If the steering of our tow tractor overruns, something on the turning drive must hit a fixed stop at 95° either way. It must also pass under two sensors shortly before.

Origin: the steering axis, 0° to the rear, heights from the top of the motor's flange.
- The motor is 146 across. Eight M8 bolts hold its flange at radius 82.5, at 22.5° and every 45° on.
- The fixed stops are 18 mm sleeves at radius 114, ±105°, from −12 to +8.
- The inductive sensors, 8 mm across, look down at radius 104, ±97°, from height 6; they sense at 2 mm.
- Fixed bolt heads reach up to −4. A servo flange stands 122 from the axis.

The steering motor can push with 200 N m. Grease and dust are about. One per tractor, 150 a year.

The part needs a firm hold on the motor flange and a finger that reaches the sleeves. One flat 5 mm plate of S235 gives both, laser cut, tumbled and zinc plated. Steel is also what the inductive sensors see best.

It shares the two motor bolts at ±22.5°, and a 148 mm arc fits round the motor. The finger is 21.6 wide. Its edge meets a sleeve when 114 × sin(105° − a) = 10.8 + 9, which gives a = 95°.

The tip ends at radius 120, clear of the servo flange at 122. The top lies 1 mm under the sensors, and the underside passes 4 mm over the bolt heads.

At the stop the force is 200 / 0.112 = 1,780 N. It bends the finger's root, 16 mm away, to about 75 MPa.

CAD program (CadQuery, mm):

```python
"""Stop arm."""

import math
import cadquery as cq

CLEAR = {3: 3.4, 4: 4.5, 5: 5.5, 6: 6.6, 8: 9, 10: 11, 16: 17.5}  # ISO 273 medium


def sin(angle):
    return math.sin(math.radians(angle))


def cos(angle):
    return math.cos(math.radians(angle))


def polar(radius, angles):
    return [(radius * cos(a), radius * sin(a)) for a in angles]


def whole(half):
    """An outline from its half on the +y side."""
    return [*half, *[(p[0], -p[1], *p[2:]) for p in reversed(half) if p[1]]]


MOTOR_BOLTS = polar(82.5, [22.5 + 45 * k for k in range(8)])
MOTOR_D = 146
STOP_ARM_T, STOP_ARM_HALF = 5, 10.8


x, y = MOTOR_BOLTS[0]
corners = whole([(x - 10, y + 10, 5), (x + 10, y + 10, 8), (96, STOP_ARM_HALF, 5), (120, STOP_ARM_HALF, 2)])

arm = cq.Workplane("XY").polyline([(u, v) for u, v, _ in corners]).close().extrude(STOP_ARM_T)
for u, v, radius in corners:
    arm = arm.edges(cq.selectors.NearestToPointSelector((u, v, STOP_ARM_T / 2))).fillet(radius)

arm = arm.cut(cq.Workplane("XY").circle((MOTOR_D + 2) / 2).extrude(STOP_ARM_T))
arm = arm.cut(cq.Workplane("XY").pushPoints([(x, y), (x, -y)]).circle(CLEAR[8] / 2).extrude(STOP_ARM_T))

result = arm
```
